This is the driven screw of an oil-injected air compressor. It turns a second screw directly, at 4/5 of its own speed. That screw's profile will be generated from this one.

Positions are along the axis from the housing's front face, the drive end negative.
- Housing bore 120.2 mm, from 0 to 222; second axis 84 mm away, in a 95 mm bore.
- Gap to the discharge wall at 222: 0.05 mm.
- Sealing bore beyond that wall: 50.2 mm, to 276, its mouth chamfered 3 mm; a 5 mm oil hole enters it at 249.
- Bearings, all 40 mm bore: -26 to -8, 279 to 297 and 305 to 328; then an M40 x 1.5 nut, 14 wide.
- Shrunk seal sleeve, 40 mm bore: -82 to -26.
- Drive hub: 35 mm bore, key 10 x 8 x 50, outside -84.
- 100 N m at 2,800 rpm; up to 3,900 rpm; thrust 4.6 kN. It turns anticlockwise, seen from the drive end.
- Oil-wetted, to 110 °C. 3,000 a year; no rotor grinder available.

The 4/5 ratio asks for four lobes against five flutes. At 120 mm across, the tips run 0.1 mm off the bore. Each lobe is asymmetric: a 4 mm tip radius, a 28 mm leading flank, and a trailing flank that follows the path of the other rotor's rounded edge. The lobes wrap 300 degrees over the length.

Shaft and screw are one piece of 42CrMo4. It is turned, and the flanks are ball-milled on five axes for want of a rotor grinder. That is slow for 3,000 a year. Journals, tips and discharge face are ground, because they set the gaps.

The discharge journal is 50 mm, 0.1 mm off its bore all round. A shallow round groove carries the oil that seals it, and a 3 mm fillet eases its root. At the key, 100 N m on a 17.5 mm radius is 5.7 kN. Over 40 x 3 mm of key in the hub that is 48 MPa. Centres in both ends serve turning and grinding.

CAD program (build123d, mm):

```python
"""Male rotor."""

import cmath
import functools
import math
from build123d import *

PX = (1, 0, 0)
NX = (-1, 0, 0)
SEAT_FIT = 0.01  # k5 bearing seats
ON_END = (Align.CENTER, Align.CENTER, Align.MIN)
CENTRES = 84
MALE_D, FEMALE_D, BORE_L = 120, 95, 222
LOBES, FLUTES, WRAP = 4, 5, 300
LOBE_FLANK, LOBE_TIP, LOBE_HEEL = 28, 4, 3  # radii of the asymmetric profile
INLET_GAP = 0.2
END_GAP = 0.05
LOBE_PHASE = 10  # the male's first lobe stands so far past the mesh at the inlet
PITCH_R = CENTRES * LOBES / (LOBES + FLUTES)
MALE_LEAD = (BORE_L - INLET_GAP - END_GAP) * 360 / WRAP
MALE_JOURNAL = 50
JOURNAL_FILLET = 3  # at the discharge face, round the journal's root
JOURNAL_GROOVE = (249, 2, 0.6)  # carries the oil that seals a journal: x, radius, depth
SHAFT_D, SHAFT_END, SHAFT_SHOULDER = 35, -148, -84
KEY_B = 10
KEY_L = 50
KEY_DEEP = 5
KEY_X = (SHAFT_END + SHAFT_SHOULDER) / 2
CENTRE_DEEP = 6  # 60 degree centres
NU208 = (40, 80, 18, 10, 15)
NJ208 = (40, 80, 18, 11, 14, 49.5, 54)
MALE_INLET_X = -26
OIL_RING_X, BEARING_END, TAIL_X = 297, 328, 346


def seat(at, way, out=0):
    """A place whose z points along way, out further on."""
    return Location(Plane(Vector(at) + Vector(way) * out, z_dir=way))


def side(y):
    """The upright plane along the rotors at y; its own axes are x and z, and it faces -y."""
    return Plane.XZ.offset(-y)


def turned(*points):
    """The body of a half section, given as (diameter, z)."""
    with BuildPart() as body:
        with BuildSketch(Plane.XZ):
            with BuildLine():
                Polyline(*[(d / 2, z) for d, z in points], close=True)
            make_face()
        revolve(axis=Axis.Z)
    return body.part


def barrel(d, low, high, mode=Mode.ADD, top_d=None):
    """Adds a round step about z to the piece that is being built, or bores one; with top_d it is a cone."""
    with Locations((0, 0, low)):
        if top_d is None:
            Cylinder(d / 2, high - low, align=ON_END, mode=mode)
        else:
            Cone(d / 2, top_d / 2, high - low, align=ON_END, mode=mode)


def rims(*circles):
    """The round edges about z of the piece that is being built, each given as (diameter, z)."""
    return [edge for edge in edges().filter_by(GeomType.CIRCLE) if any(abs(2 * edge.radius - d) + abs(edge.arc_center - Vector(0, 0, z)) < 1e-4 for d, z in circles)]


def turn(degrees):
    return cmath.rect(1, math.radians(degrees))


@functools.cache
def male_lobe(steps=10):
    """Trailing flank, tip, leading flank and root fillet of one lobe, each as (point, normal), in complex numbers.
    The trailing flank is the path that the female's rounded edge sweeps."""
    def trailing(t):
        centre = (CENTRES - (FEMALE_D / 2 - LOBE_HEEL) * turn(t * LOBES / FLUTES)) * turn(t)
        normal = cmath.rect(1, cmath.phase(centre - PITCH_R * turn(t)))
        return centre - LOBE_HEEL * normal, normal

    def arc(centre, radius, start, end, count):
        return [(centre + radius * way, way) for way in (cmath.rect(1, start + (end - start) * k / count) for k in range(count + 1))]

    tip, low, high = MALE_D / 2 - LOBE_TIP, 0, 90
    for _ in range(40):  # where the flank meets the tip's rounding
        last = (low + high) / 2
        point, normal = trailing(last)
        low, high = (last, high) if abs(point - LOBE_TIP * normal) < tip else (low, last)
    upright_lobe = tip / (point - LOBE_TIP * normal)
    eye, root = MALE_D / 2 - LOBE_FLANK, CENTRES - FEMALE_D / 2 + LOBE_HEEL
    heel = cmath.rect(root, math.acos((root ** 2 + eye ** 2 - (LOBE_FLANK + LOBE_HEEL) ** 2) / (2 * root * eye)))
    return [[(p * upright_lobe, n * upright_lobe) for p, n in (trailing(last * (k / steps / 2) ** 2) for k in range(2 * steps + 1))],
            arc(tip, LOBE_TIP, cmath.phase(normal * upright_lobe), 0, 2 * steps),
            arc(eye, LOBE_FLANK, 0, cmath.phase(heel - eye), 2 * steps),
            arc(heel, -LOBE_HEEL, cmath.phase(heel - eye), cmath.phase(heel), steps // 2)]


def screw_body(curves, count, way, lead):
    """A helical body along x from the curves of one lobe or flute, which repeat the way round that is given."""
    def spot(point, k):
        point *= turn(way * (360 * k / count + LOBE_PHASE * LOBES / count))
        return INLET_GAP, -point.real, point.imag

    first, last = curves[0][0], curves[-1][-1]
    with BuildLine() as section:
        for k in range(count):
            for curve in curves:
                Spline(*[spot(p, k) for p in curve])
            ThreePointArc(spot(last, k), spot(last * cmath.sqrt(first * turn(way * 360 / count) / last), k), spot(first, k + 1))
    length = BORE_L - INLET_GAP - END_GAP
    return Solid.extrude_linear_with_rotation(Face(section.wire()), (INLET_GAP, 0, 0), (length, 0, 0), 360 * length / lead)


def discharge_end(journal, bearing):
    """Half section of a rotor's sealing journal, bearing seat and nut thread."""
    bore, shoulder = bearing[0], OIL_RING_X - bearing[2]
    return [(0, BORE_L - END_GAP), (journal, BORE_L - END_GAP), (journal, shoulder - 0.5), (journal - 1, shoulder), (bore + SEAT_FIT, shoulder), (bore + SEAT_FIT, BEARING_END - 3),
            (bore - 2.4, BEARING_END - 3), (bore - 2.4, BEARING_END + 1), (bore, BEARING_END + 1), (bore, TAIL_X - 1.5), (bore - 3, TAIL_X), (0, TAIL_X)]


def drive_end():
    """Half section of the male rotor's shaft end, and of the seat for sleeve and inlet bearing."""
    bore, shoulder = NU208[0] + SEAT_FIT, MALE_INLET_X + NU208[2]
    return [(0, SHAFT_END), (SHAFT_D - 3, SHAFT_END), (SHAFT_D, SHAFT_END + 1.5), (SHAFT_D, SHAFT_SHOULDER), (bore - 2, SHAFT_SHOULDER), (bore, SHAFT_SHOULDER + 2),
            (bore, shoulder), (MALE_JOURNAL, shoulder), (MALE_JOURNAL, INLET_GAP), (0, INLET_GAP)]


def discharge_shaft(journal, bearing):
    """The discharge end along x, with the fillet at its root and the journal's round oil groove."""
    (x, radius, deep), face, root = JOURNAL_GROOVE, BORE_L - END_GAP, journal + 2 * JOURNAL_FILLET + 2
    with BuildPart() as shaft:
        add(turned(*discharge_end(journal, bearing)))
        barrel(root, face - JOURNAL_FILLET, face)
        fillet(rims((journal, face)), JOURNAL_FILLET)
        with Locations((0, 0, x)):
            Torus(journal / 2 + radius - deep, radius, mode=Mode.SUBTRACT)
    return seat((0, 0, 0), PX) * shaft.part


def centre_holes(start):
    cone = turned((0, 0), (2 * CENTRE_DEEP * math.tan(math.radians(30)), 0), (0, CENTRE_DEEP))
    return [seat((start, 0, 0), PX) * cone, seat((TAIL_X, 0, 0), NX) * cone]


with BuildPart() as rotor:
    add(seat((0, 0, 0), PX) * turned(*drive_end()))
    with BuildSketch(side(-SHAFT_D / 2)):
        with Locations((KEY_X, 0)):
            SlotOverall(KEY_L, KEY_B)
    extrude(amount=-KEY_DEEP, mode=Mode.SUBTRACT)
    add(screw_body([[p for p, _ in curve] for curve in male_lobe()], LOBES, 1, MALE_LEAD))
    add(discharge_shaft(MALE_JOURNAL, NJ208))
    add(centre_holes(SHAFT_END), mode=Mode.SUBTRACT)

result = rotor.part
```
